At each end of a servomotor's stator core, something must carry the coils over the sharp steel and keep them from the earthed castings. The core has nine teeth 12 mm wide at 40° pitch, a 53 mm bore and slot floors 47 mm from the axis. Film liners stand 3 mm out of the slots. A needle winds 65 turns of 1.06 mm wire round each tooth, between 30 and 47 mm radius; the bundle is 3 mm thick at the inner end and 9 mm at the outer. The surrounding casting opens to 104 mm diameter. There are 27 mm of height, but only 17 mm where a plug's steel clamp reaches over the rear coils, and 11 mm inside 60 mm diameter, where a bearing hub stands. The winding runs at 130 °C on a 600 V supply, and surface paths from copper to earthed metal must be at least 3 mm. Yearly need: 24,000.

One ring with nine arms covers all the teeth at once, so a single part goes on before winding. Glass-filled PPS still has about half its cold stiffness at 130 °C, which is enough under the pull of the wire, as the arms rest on the teeth; and moulding suits the shape and the number.

Each arm is 12 mm wide, like its tooth, and 4.5 mm high, so it stands above the liners' 3 mm ends. Its top edges are rounded to 1.5 mm for the wire. Below it is hollowed to 1.6 mm walls, which avoids a thick section that would sink.

A cheek 2 mm thick and 8.5 mm high keeps the turns out of the bore; the bundle there reaches 7.5 mm. Outside, a 1.6 mm rim follows the slot floors and rises 15 mm, above the 13.6 mm coil heads, so it stands between copper and casting. All upright faces have draft: the hollows release downward and all else upward, so a mould in two halves needs no slides.

CAD program (CadQuery, mm):

```python
"""End insulator. The coils are wound over its arms, which lie between the liners' ends; its rim stands between them and the casting."""

import math

import cadquery as cq

SHORT_DRAFT = 1.5
SLOTS = 9
TOOTH = 12
SLOT_TO = 47
SLOT_FLOOR_R = 4
SLOT_ANGLE = 360 / SLOTS
RESIN = 0.03
INSULATOR_WALL, INSULATOR_DRAFT, RIM_H, ARM_H, ARM_R, CHEEK_T, CHEEK_H = 1.6, 0.6, 15, 4.5, 1.5, 2, 8.5
COIL_FROM = 30
COIL_R = 0.5


def rim_outline(grow):
    """Follows the floors of the slots."""
    corner_r = (SLOT_TO + grow) / math.cos(math.pi / SLOTS)
    corners = [
        (corner_r * math.cos(math.radians(i * SLOT_ANGLE)), corner_r * math.sin(math.radians(i * SLOT_ANGLE)))
        for i in range(SLOTS)
    ]
    return cq.Sketch().polygon(corners + corners[:1]).vertices().fillet(SLOT_FLOOR_R + grow).reset()


def arm_block(x, length, height):
    return (
        cq.Workplane("XY")
        .center(x + length / 2, 0)
        .rect(length, TOOTH)
        .extrude(height, taper=INSULATOR_DRAFT)
        .edges("|X and >Z")
        .fillet(ARM_R)
    )


def insulator_arm():
    """Covers the end of a tooth along X; a cheek keeps the turns out of the bore."""
    start, cheek = COIL_FROM - CHEEK_T / 2, COIL_FROM - RESIN - CHEEK_T
    return arm_block(start, SLOT_TO + INSULATOR_WALL / 2 - start, ARM_H).union(arm_block(cheek, CHEEK_T, CHEEK_H))


def arm_pocket():
    """The hollow under an arm."""
    hollow = cq.Sketch().rect(SLOT_TO - COIL_FROM, TOOTH - 2 * INSULATOR_WALL).vertices().fillet(1).reset()
    return (
        cq.Workplane("XY", origin=((COIL_FROM + SLOT_TO) / 2, 0, 0))
        .placeSketch(hollow)
        .extrude(ARM_H - INSULATOR_WALL, taper=SHORT_DRAFT)
        .edges(">Z")
        .fillet(0.5)
    )


def at_arm_root(edge):
    """Where an arm meets the inside of the rim, above the underside."""
    c = edge.Center()
    return ARM_R / 2 < c.z < ARM_H + 0.01 and math.hypot(c.x, c.y) > SLOT_TO - 1


arm = insulator_arm()
pocket = arm_pocket()
angles = [(i + 0.5) * SLOT_ANGLE for i in range(SLOTS)]

insulator = (
    cq.Workplane("XY")
    .placeSketch(rim_outline(INSULATOR_WALL))
    .extrude(RIM_H, taper=INSULATOR_DRAFT)
    .cut(cq.Workplane("XY").placeSketch(rim_outline(0)).extrude(RIM_H, taper=-INSULATOR_DRAFT))
)
for angle in angles:
    insulator = insulator.union(arm.rotate((0, 0, 0), (0, 0, 1), angle))

insulator = insulator.edges().filter(at_arm_root).fillet(COIL_R)

# The arms are hollow underneath
for angle in angles:
    insulator = insulator.cut(pocket.rotate((0, 0, 0), (0, 0, 1), angle))

result = insulator
```
